- We need the fixed toothed ring for the first stage of a two-stage wheel drive. It also joins the gear housing to the bracket.
- Station 0 is the bracket's face; positive runs into the bracket.
- Gear housing: joint face at -11, with a 120 mm spigot reaching to -5 and carrying its own O-ring. Bracket: 116 mm bore. Both must be centred, and both joints hold grease.
- Eight M8 screws on a 134 mm circle and a 5 mm dowel, 67 mm above the axle, pass from one neighbour to the other. The screws are evenly spaced; seen from the positive end, one stands 20° clockwise of the dowel.
- Three planets, 24 teeth, module 1.25, 20°, centres 30 mm from the axle, toothed from 9.6 to 23.4.
- A 95 mm nut turns inside from -5 to 2. A fixed shield begins at 26.5; its six M3 screw heads, on a 108 mm circle, reach forward to 23.5.
- Peak torque on the teeth is 42 N m. The joint also passes 169 N m from the gear housing's own teeth, in the same sense, the wheel load, 7,850 N at station -49, and 1,570 N along the axle, 110 mm below it.

The ring sits in the main load path, so its flange is a solid steel washer, 150 mm across and 11 thick, squeezed by the eight screws. Behind it a spigot enters the bracket's bore and carries the teeth.

With planets of 24 teeth on a 30 mm radius the ring has 72. They are broached in tempered 42CrMo4 and not hardened afterwards; 42 N m over 13 mm of face does not call for a hard ring. The spigot is then ground true to the teeth.

In front of the teeth the bore opens to 98 mm. That clears the turning nut by 1.5 mm and lets the broach through. The front recess is 120 mm and 6.5 deep, half a millimetre deeper than the housing's spigot, so the flange faces meet first.

An O-ring groove in the outside lies over this wider bore, where 7.4 mm of wall remain. Screw holes are 9 mm. The dowel hole is 5.2 mm and lets the dowel through to the bracket.

CAD program (CadQuery, mm):

```python
"""First ring."""

import math
import cadquery as cq

CLEARANCE = {2: 2.2, 3: 3.4, 4: 4.5, 5: 5.5, 8: 9}
EDGE, LEAD_IN = 0.5, 1
SPIGOT_PLAY = 0.04
GROOVE_WIDTH = 2.7
GROOVE_DEPTH = 1.6
MODULE = 1.25
SUN_TEETH = 24
PLANET_TEETH = 24
PRESSURE_ANGLE = 20
BACKLASH = 0.05
RING_TEETH = SUN_TEETH + 2 * PLANET_TEETH
RING_TIP_R = MODULE * (RING_TEETH / 2 - 1)
WASHER_T = 1
ANGULAR_B = 16
OUTPUT_WINDOW_Z = -49
OUTPUT_WINDOW_L = 27
SHIM_Z = OUTPUT_WINDOW_Z + OUTPUT_WINDOW_L
SHIM_T = 1
ANGULAR_Z = SHIM_Z + SHIM_T
NUT_Z = ANGULAR_Z + ANGULAR_B
HOUSING_FLANGE_R = 75
JOINT_Z = -11
JOINT_SPIGOT_R = 60
REDUCER_BOLT_R = 67
REDUCER_BOLTS = 8
REDUCER_BOLT = 8
REDUCER_BOLT_ANGLE = 25
CLOCK_DOWEL_D = 5
BORE_R = 58  # through the bracket: it centres the first ring and the motor
RING_ROOM_R, RING_GROOVE_Z = 49, 4
FIRST_WINDOW_Z = 9
FIRST_WINDOW_L = 15
FIRST_TEETH_Z, FIRST_TEETH_L = FIRST_WINDOW_Z + WASHER_T, FIRST_WINDOW_L - 2 * WASHER_T
RING_END_Z = FIRST_TEETH_Z + FIRST_TEETH_L


def o_ring_groove(bore_r, station, play=SPIGOT_PLAY):
    """Corners of a groove in the spigot for this bore, in the order of rising stations."""
    radius, floor = spigot(bore_r, play), bore_r - GROOVE_DEPTH
    return [(radius, station), (floor, station), (floor, station + GROOVE_WIDTH), (radius, station + GROOVE_WIDTH)]


def spigot(bore_r, play=SPIGOT_PLAY):
    return bore_r - play / 2


RING_OUT = [(HOUSING_FLANGE_R, JOINT_Z, EDGE), (HOUSING_FLANGE_R, 0, EDGE), (spigot(BORE_R), 0), *o_ring_groove(BORE_R, RING_GROOVE_Z), (spigot(BORE_R), RING_END_Z, LEAD_IN)]
RING_IN = [(JOINT_SPIGOT_R, JOINT_Z, LEAD_IN), (JOINT_SPIGOT_R, NUT_Z + 0.5), (RING_ROOM_R, NUT_Z + 0.5, EDGE), (RING_ROOM_R, FIRST_TEETH_Z), (RING_TIP_R, FIRST_TEETH_Z, EDGE),
           (RING_TIP_R, RING_END_Z, EDGE)]


def around(radius, count, start=0):
    """Evenly spaced places on a circle."""
    return [(radius * math.cos(a), radius * math.sin(a)) for a in (math.radians(start + 360 * k / count) for k in range(count))]


REDUCER_BOLT_AT = around(REDUCER_BOLT_R, REDUCER_BOLTS, REDUCER_BOLT_ANGLE)
CLOCK_DOWEL_AT = [(0, REDUCER_BOLT_R)]


def half_section(outside, inside):
    """The section to revolve; a third number at a corner is its chamfer."""
    corners = [*outside, *reversed(inside)]
    points = []
    for k, (radius, station, *size) in enumerate(corners):
        if not size:
            points.append((radius, station))
            continue
        for r, z, *_ in (corners[k - 1], corners[(k + 1) % len(corners)]):
            t = size[0] / math.hypot(r - radius, z - station)
            points.append((radius + t * (r - radius), station + t * (z - station)))
    return cq.Workplane("XZ").polyline(points).close()


def tooth_outline(plane, module, teeth, addendum, dedendum, thinning, phase=0):
    """Involute teeth, the first centred at the angle phase; thinning is taken off each at the pitch circle."""
    pitch_r, angle = module * teeth / 2, math.radians(PRESSURE_ANGLE)
    base_r, tip_r, root_r = pitch_r * math.cos(angle), pitch_r + addendum * module, pitch_r - dedendum * module
    involute = lambda a: math.tan(a) - a
    half = lambda r: (math.pi * module / 2 - thinning) / (2 * pitch_r) + involute(angle) - involute(math.acos(min(base_r / r, 1)))
    polar = lambda r, a: (r * math.cos(a), r * math.sin(a))
    radii = [root_r + (tip_r - root_r) * k / 5 for k in range(6)]
    step = 2 * math.pi / teeth
    outline = plane.moveTo(*polar(root_r, math.radians(phase) - half(root_r)))
    for middle in (math.radians(phase) + k * step for k in range(teeth)):
        outline = (
            outline
            .spline([polar(r, middle - half(r)) for r in radii[1:]], includeCurrent=True)
            .threePointArc(polar(tip_r, middle), polar(tip_r, middle + half(tip_r)))
            .spline([polar(r, middle + half(r)) for r in reversed(radii[:-1])], includeCurrent=True)
            .threePointArc(polar(root_r, middle + step / 2), polar(root_r, middle + step - half(root_r)))
        )
    return outline.close()


def ring_broach():
    plane = cq.Workplane("XY", origin=(0, 0, FIRST_TEETH_Z))
    return tooth_outline(plane, MODULE, RING_TEETH, 1.25, 1.1, -BACKLASH, 180 / RING_TEETH).extrude(FIRST_TEETH_L)


ring = (
    half_section(RING_OUT, RING_IN)
    .revolve(360, (0, 0, 0), (0, 1, 0))
    .cut(ring_broach())
    .copyWorkplane(cq.Workplane("XY"))
    .pushPoints(REDUCER_BOLT_AT)
    .hole(CLEARANCE[REDUCER_BOLT])
    .pushPoints(CLOCK_DOWEL_AT)
    .hole(CLOCK_DOWEL_D + 0.2)
)

result = ring
```
